Speed and time on a bench mixer are each set by turning one of these with the fingers, against up to 40 N mm. Along the potentiometer's axis from the panel's steel face, a film reaches 0.5 mm, a washer and nut up to 12 mm across reach 2.5 mm, and a 7 mm threaded neck reaches 3.5 mm; a brass bush 12 mm across occupies 4.2 to 14.2 mm, with an M3 set screw at 8.2 mm, opposite the reading direction, whose outer end stays 6.5 mm from the axis when tight. The setting is read against marks that begin 10.5 mm from the axis, the surface is wiped with water and 70% ethanol, and the yearly need is 2,000.

A small ABS moulding is formed directly round the brass bush, so no pressing or gluing follows. ABS under ethanol wiping is to be tested.

The grip is 15.5 mm across, which leaves at least 1.1 mm of plastic round the bush, under the flutes near the top. At that size 40 N mm needs 40 / 7.75 = 5 N at the rim, and twelve flutes 0.4 mm deep keep the fingers from slipping. The grip tapers by 1° to leave the mould.

A 19 mm skirt ends 1 mm short of the marks. Under it, a recess about 14.5 mm across and 3 mm deep clears the nut and washer, so the dial can sit low, 0.7 mm above the film.

The top is 2 mm thick over the bush and has a pointer groove 1 mm wide and 0.4 mm deep. A 3.4 mm side hole, formed by a slide in the mould, lets the key reach the set screw. The tight screw stands 0.5 mm out of the bush into this hole, and so keys the plastic to it.

The model, in build123d:

```python
"""Dial. The pointer lies toward -y, the set screw toward +y.

z = 0 is the skirt's lower edge, 1.2 mm out from the panel's steel face; +z points away from the panel.
"""

from build123d import *

CLEAR = {3: 3.4, 4: 4.5, 5: 5.5, 6: 6.6}  # clearance holes by screw size
BOTTOM, TOP = (Align.CENTER, Align.CENTER, Align.MIN), (Align.CENTER, Align.CENTER, Align.MAX)
DIAL_D = 19
DIAL_SKIRT = 3
DIAL_GRIP = 15.5
DIAL_H = 15
DIAL_FLUTES = 12
DIAL_RECESS, DIAL_RECESS_H = 14.5, 3
BUSH_D = 12
BUSH_L = 10
BUSH_SCREW_Z = 4

with BuildPart() as dial:
    with BuildSketch():
        Circle(DIAL_GRIP / 2)
        with PolarLocations(DIAL_GRIP / 2 + 0.8, DIAL_FLUTES, 180 / DIAL_FLUTES):
            Circle(1.2, mode=Mode.SUBTRACT)
    extrude(amount=DIAL_H, taper=1)
    with BuildSketch(Plane.XZ):
        Polygon((0, 0), (DIAL_D / 2, 0), (DIAL_D / 2 - 0.1, DIAL_SKIRT), (BUSH_D / 2, DIAL_SKIRT + 3), (0, DIAL_SKIRT + 3), align=None)
    revolve(axis=Axis.Z)
    Cone(DIAL_RECESS / 2 + 0.1, DIAL_RECESS / 2, DIAL_RECESS_H, align=BOTTOM, mode=Mode.SUBTRACT)
    fillet(dial.edges(Select.LAST).group_by(Axis.Z)[-1], 0.6)
    Cylinder(BUSH_D / 2, DIAL_RECESS_H + BUSH_L, align=BOTTOM, mode=Mode.SUBTRACT)
    with Locations((0, -DIAL_GRIP / 4, DIAL_H)):
        Box(1, DIAL_GRIP / 2, 0.4, align=TOP, mode=Mode.SUBTRACT)
    with Locations(Location((0, 0, DIAL_RECESS_H + BUSH_SCREW_Z), (-90, 0, 0))):
        Cylinder(CLEAR[3] / 2, DIAL_D, align=BOTTOM, mode=Mode.SUBTRACT)

result = dial.part
```
